A machine tool's door takes part of the roof with it as it slides. Its roof passes under a fixed one, and at the trailing edge a slot stays open between the two, through which coolant and mist would escape. A baffle is to close most of it.

- The door's roof is a folded tray of 2.66 steel sheet, 4,018 across the direction of travel. Its edges are bent to an outside radius of 10.7.
- The fixed roof's underside lies 70 above the door roof's upper face.
- The fixed roof can sag by 2. The baffle must never touch it over the door's travel of 1,630.
- The baffle is welded to the door roof's flat upper face, near the trailing edge.
- It meets splashes and mist only, no other load.
- Each machine has two doors; with eight machines a year that makes 16.

The slot is 70 high and the roof above it may come down by 2. A strip standing 60 high leaves 10, or 8 under a sagging roof, so the door never scrapes and most of the opening is shut.

Nothing but splashes loads it, so a plain flat strip will do, laser-cut from mild steel sheet without a single bend. I use 2.66, the thickness of the door's roof: two equal sheets are easier to weld without burning through one of them. It is painted together with the door.

The strip is 3,994 long, 12 short of the door's roof at each end. There the roof's sheet curves down into its flanges, from 10.7 before the edge, and a straight strip would stand over a gap. Kept to the flat part, it touches the sheet along its whole length.

The part in OpenSCAD (millimetres):

```openscad
// Roof baffle, drawn lying flat. The edge at x = 0 is welded to the door's roof; x points up once the strip stands there.

$fn = 96;

SHEET = 2.66;
RIB_IN = 12;
DOOR_X = 4470;
DOOR_ROOF_X = 440;
ROOF_BAFFLE_W = 60;

module block(x0, x1, y0, y1, z0, z1) {
    translate([min(x0, x1), min(y0, y1), min(z0, z1)])
        cube([abs(x1 - x0), abs(y1 - y0), abs(z1 - z0)]);
}

DOOR_ROOF_W = DOOR_X - RIB_IN - DOOR_ROOF_X;
x0 = 0;
x1 = ROOF_BAFFLE_W;
span = DOOR_ROOF_W;
thickness = SHEET;

module strip() {
    block(x0, x1, RIB_IN - span / 2, span / 2 - RIB_IN, 0, thickness);
}

strip();
```
